Where a robot's cable bundle comes up out of the hole on its swing axis, something must hold it upright and centred, so that all the twist of the swing stays below. The datum is the swing axis at the level of a cast pad: the pad has two M6 threads 92 mm behind the axis and 40 mm apart, the hole is 130 mm across and holds a seal flush with the pad, and the bought clamp for the 34 mm bundle needs an upright seat for two M6 screws 44 mm apart, 24 mm from the bundle's middle, which should stay within 5 mm of the axis. Reckon with a 200 N pull by hand in service, under cover indoors, and 1,500 pieces a year.

The bracket has to reach from the pad out over the hole and then turn upward, so one strip with a single 90° bend does the job. I cut it by laser from 6 mm S235, 68 mm wide, and powder-coat it.

The foot has two 6.6 mm holes. The outer face of the upright leg stands 72 mm from them, which is 20 mm behind the axis. With the clamp's 24 mm, the bundle runs 4 mm from the axis.

The clamp's screws go straight into the sheet, about 36 mm above the pad. Six millimetres give M6 six turns of thread, so no nuts have to be held over the open hole. A pull of 200 N at 96 mm from the foot screws bends the strip with 19 Nm, or about 58 N/mm² between the screw holes, so it stays stiff in the hand.

CAD program (CadQuery, mm):

```python
"""Well bracket. The origin lies on the pad, midway between the foot's holes; z points up, and the swing axis stands at y = 92."""

from math import radians

import cadquery as cq

CLAMP_SPAN = 44  # between the screws of a cable clamp

# The flat pattern
t = 6
wide = 68
start, end = -12, 110
corner_r = 6
foot_holes = [(s * 20, 0) for s in (-1, 1)]
clear_d = 6.6
thread_d = 6
thread_y = 96

# Inner radius, k factor and allowance of the bend
bend_y, angle = 57, 90
r, k = 1.5 * t, 0.43
allowance = radians(angle) * (r + k * t)

# The upright leg beyond the bend
back = bend_y + r + t
rise = t + r - bend_y - allowance  # from y in the flat pattern to z
top = end + rise
threads = [(s * CLAMP_SPAN / 2, thread_y + rise) for s in (-1, 1)]

# The sheet, bent along a line parallel to x
bracket = (
    cq.Workplane("YZ")
    .moveTo(start, 0)
    .lineTo(bend_y, 0)
    .tangentArcPoint((back, t + r), relative=False)
    .lineTo(back, top)
    .lineTo(back - t, top)
    .lineTo(back - t, t + r)
    .tangentArcPoint((bend_y, t), relative=False)
    .lineTo(start, t)
    .close()
    .extrude(wide / 2, both=True)
)
bracket = bracket.faces("<Y").edges("|Z").fillet(corner_r)
bracket = bracket.faces(">Z").edges("|Y").fillet(corner_r)

# Screw holes in the foot
bracket = (
    bracket.copyWorkplane(cq.Workplane("XY"))
    .pushPoints(foot_holes)
    .circle(clear_d / 2)
    .cutBlind(t)
)

# Tapped holes in the upright leg
result = (
    bracket.copyWorkplane(cq.Workplane("XZ", origin=(0, back, 0)))
    .pushPoints(threads)
    .circle(thread_d / 2)
    .cutBlind(t)
)
```
